- Stands still between two counter wheels and holds the small pinion that carries from the lower to the higher one.
- Three per counter, 150,000 a year.
- Datum: the wheels' axle (1.5 mm) and the middle of the gap; + is toward the higher wheel.
- Wheels: 14.8 mm across, faces at ±0.4, spaced 5 mm. The higher one is hollow to +2.1, with inner teeth down to radius 5.8. The lower one is hollow to −2.1 where the pinion and its pin reach in.
- Pinion: 4.5 mm over its tips, bore 1.57, axis 4.2 mm from the axle, from −2.0 to +1.3. It must reach the inner teeth on its outer side.
- A second fixed 1.5 mm axle, 9.4 mm from the first in the pinion's direction, stops this part turning.
- When the pinion stops a wheel spinning at 2,000 rpm, it is knocked toward the wheels' axle.
- Greased, 70 °C.

The gap is 0.8 mm, so the disc is 0.6 thick, with 0.1 free on each side. PA6 moulds this thin and takes knocks. Everything points along the axles, so a plain two-part mould can form it.

The pinion turns on a 1.5 mm pin. Alone, so thin a plastic pin would bend under the blow. I stand it in a cup bored 4.6, which leaves 0.05 mm round the pinion's tips, so the cup's wall soon backs them up on the side toward the axle. The cup is cut off at radius 5.55. That keeps it clear of the higher wheel's teeth and opens its outer side for the pinion to reach them. A 0.6 mm roof carries the pin and ends 0.1 mm short of the wheel's web.

A tail runs out to the second axle and ends in a sleeve 5 mm long. The sleeves of neighbouring carriers butt together and set the spacing.

The part in CadQuery (millimetres):

```python
"""Carrier. Stands still between two wheels, and holds the transfer pinion's pin in a cup inside the higher one."""

import cadquery as cq

play = 0.2
end_play = 0.1
counter_play = 0.05
module = 0.4
wheel_d = 14.8
wheel_w = 4.2
wheel_pitch = 5
ring_teeth = 30
pinion_teeth = 9
ring_tip_r = 5.8
pinion_tip_r = 2.25
tip_room = 0.25
cup_play = 0.1  # over the pinion's tips: the carrier's cup backs the pinion up when its lock stops a wheel
web, roof, lock_w, segment_w, hub_d, pinion_pin_d = 0.8, 0.6, 0.85, 0.85, 3.2, 1.5
axle_d = 1.5
tail_l = 9.4
wheel_gap = wheel_pitch - wheel_w
ring_depth = wheel_w - web - lock_w - segment_w
pinion_offset = module * (ring_teeth - pinion_teeth) / 2
pocket_r, pocket_top = pinion_tip_r + cup_play / 2, wheel_gap / 2 + ring_depth - roof - end_play
pinion_start = end_play - wheel_gap / 2 - segment_w - lock_w

thickness = wheel_gap - 2 * end_play
tail = (
    cq.Workplane("XY")
    .polyline([(0, -ring_tip_r), (tail_l, -hub_d / 2 + play), (tail_l, hub_d / 2 - play), (0, ring_tip_r)])
    .close()
    .extrude(thickness / 2, both=True)
)
cup = (
    cq.Workplane("XY")
    .center(pinion_offset, 0)
    .circle(pinion_tip_r + tip_room + web)
    .extrude(pocket_top + roof)
    .union(cq.Workplane("XY").circle(hub_d / 2).extrude(pocket_top + roof))
    .intersect(cq.Workplane("XY").circle(ring_tip_r - tip_room).extrude(pocket_top + roof))
)
pocket = cq.Workplane("XY", origin=(pinion_offset, 0, 0)).circle(pocket_r).extrude(pocket_top, both=True)
pin = (
    cq.Workplane("XY", origin=(pinion_offset, 0, pinion_start))
    .circle(pinion_pin_d / 2)
    .extrude(pocket_top - pinion_start)
)
# the tails' sleeves space the carriers
sleeve = cq.Workplane("XY", origin=(tail_l, 0, 0)).circle(hub_d / 2).extrude(wheel_pitch / 2, both=True)
holes = (
    cq.Workplane("XY")
    .pushPoints([(0, 0), (tail_l, 0)])
    .circle((axle_d + counter_play) / 2)
    .extrude(wheel_pitch, both=True)
)

carrier = (
    cq.Workplane("XY")
    .circle(wheel_d / 2 - end_play)
    .extrude(thickness / 2, both=True)
    .union(tail)
    .union(cup)
    .cut(pocket)
    .union(pin)
    # the pin's root, under the cup's roof
    .edges("%CIRCLE")
    .edges(cq.selectors.RadiusNthSelector(0))
    .edges(">Z")
    .fillet(end_play)
    .union(sleeve)
    .cut(holes)
)

result = carrier
```
